- This part shuts the outgoing end of a steel switch box that hangs on a busway. It also hinges the door and anchors two clamping hooks.
- Datum: x outward from the box's end face, y from the floor's outer face, z from the centreline (mm).
- Box: 230 high. Tapped M5 collars at y 12.5, z ±76, and at y 51 and 203, z ±114.
- Door: turns on two M6 bolts at x 15, y 221. Its lips' inner faces are at z ±128. Its lid's underside is at y 230.5, and the lid's rear edge at x 3.5. It must fold back past 180° and stop there.
- Hook bracket, outside: M5 screws at y 41 and 73, z ±48. Two hooks pull 2,200 N each toward the busway.
- Door's earth lead: M4 press-in stud at y 205, z -60.
- Indoor. Yearly need: 2,000.

Two jobs meet here: a wall stiff enough for 2 x 2,200 = 4,400 N of hook pull, and a hinge. One piece of 2.5 mm S355, laser cut and bent twice, does both. The wall is thick enough for about three turns of M5 thread, so the bracket needs no nuts inside the box.

The hinge ears are folded outward from the wall's top 49 mm. Their outer faces stand at z ±127.5, which leaves 0.5 mm to each door lip. Holes of 6.4 mm take the M6 bolts.

The ears' lower edges slope. When the door has turned about 200°, the lid's rear edge meets that slope and stops, so no separate stop is needed.

Below the ears the wall narrows to z ±122.5. The bends start at 125 - 2 = 123, so they fold without relief notches.

The wall ends at y 230, 0.5 mm under the lid. It is powder coated, with the earth points masked.

The part in build123d (millimetres):

```python
"""Load end. Here x runs from the middle of the box's length, so the box's end face, the brief's x 0, is at x 175.5."""

from contextlib import contextmanager
from build123d import *

BRACKET_T = 2.5
CLEAR5 = 5.5
SIDES = (-1, 1)
END_X = 175.5
DEPTH = 230
WALL_X = END_X + BRACKET_T
END_SCREWS = [(y, s * z) for y, z in ((12.5, 76), (51, 114), (203, 114)) for s in SIDES]
DOOR_LIP = 213
DOOR_PIVOT = (190.5, 221)
EAR_Z = 125
END_EARTH = (205, -60)
BRACKET_SCREWS = [(y, s * 48) for y in (41, 73) for s in SIDES]
STUD_D = 4
X, Y, Z = Vector(1, 0, 0), Vector(0, 1, 0), Vector(0, 0, 1)
CUT, KEEP = Mode.SUBTRACT, Mode.INTERSECT


@contextmanager
def layer(axis, start=-300, end=300, mode=Mode.ADD, draft=0):
    """A sketch square to the axis, in (y, z), (x, z) or (x, y), extruded from start to end."""
    with BuildSketch() as sketch:
        yield
    plane = Plane.YZ if axis == X else Plane.XZ if axis == Y else Plane.XY
    extrude(Pos(axis * start) * (plane * sketch.sketch), abs(end - start), axis * (1 if end > start else -1), taper=draft, mode=mode)


def outline(*corners, mode=Mode.ADD):
    """A polygon of corners (u, v) or (u, v, radius)."""
    face = Face(Wire.make_polygon([c[:2] for c in corners]))
    for u, v, r in (c for c in corners if len(c) > 2 and c[2]):
        face = face.fillet_2d(r, [face.vertices().sort_by_distance((u, v, 0))[0]])
    add(face, mode=mode)


def rect(u0, u1, v0, v1, r=0, mode=Mode.ADD):
    outline((u0, v0, r), (u1, v0, r), (u1, v1, r), (u0, v1, r), mode=mode)


def discs(d, *centres, mode=Mode.ADD):
    with Locations(*centres):
        Circle(d / 2, mode=mode)


def strip(t, r, *path):
    """The section of sheet t thick along a middle line, bent to r inside, or to a corner's own third number."""
    ways = [(Vector(b[:2]) - Vector(a[:2])).normalized() for a, b in zip(path, path[1:])]
    faces = {1: [], -1: []}
    for corner, a, b in zip(path, ways[:1] + ways, ways + ways[-1:]):
        for side, row in faces.items():
            p = Vector(corner[:2]) + Z.cross(a + b) * (side * t / 2 / (1 + a.dot(b)))
            row.append((p.X, p.Y, 0 if a == b else (*corner, r)[2] + t * (a.cross(b).Z * side < 0)))
    outline(*faces[1], *faces[-1][::-1])


def end_holes():
    discs(CLEAR5, *END_SCREWS)
    discs(5, *BRACKET_SCREWS)


x, z, tip = END_X + BRACKET_T / 2, EAR_Z + BRACKET_T / 2, DOOR_PIVOT[0] + 9.5
with BuildPart() as wall:
    with layer(Y, 181, DEPTH):  # ears for the door
        strip(BRACKET_T, 2, (tip, -z), (x, -z), (x, z), (tip, z))
    with layer(Z, mode=KEEP):
        outline((END_X, 181), (187, 181), (tip, DOOR_LIP), (tip, DEPTH, 6), (END_X, DEPTH))
        discs(6.4, DOOR_PIVOT, mode=CUT)
    with layer(X, END_X, WALL_X):
        rect(0, DEPTH, BRACKET_T - EAR_Z, EAR_Z - BRACKET_T)
    with layer(X, mode=CUT):
        end_holes()
        discs(STUD_D, END_EARTH)

result = wall.part
```
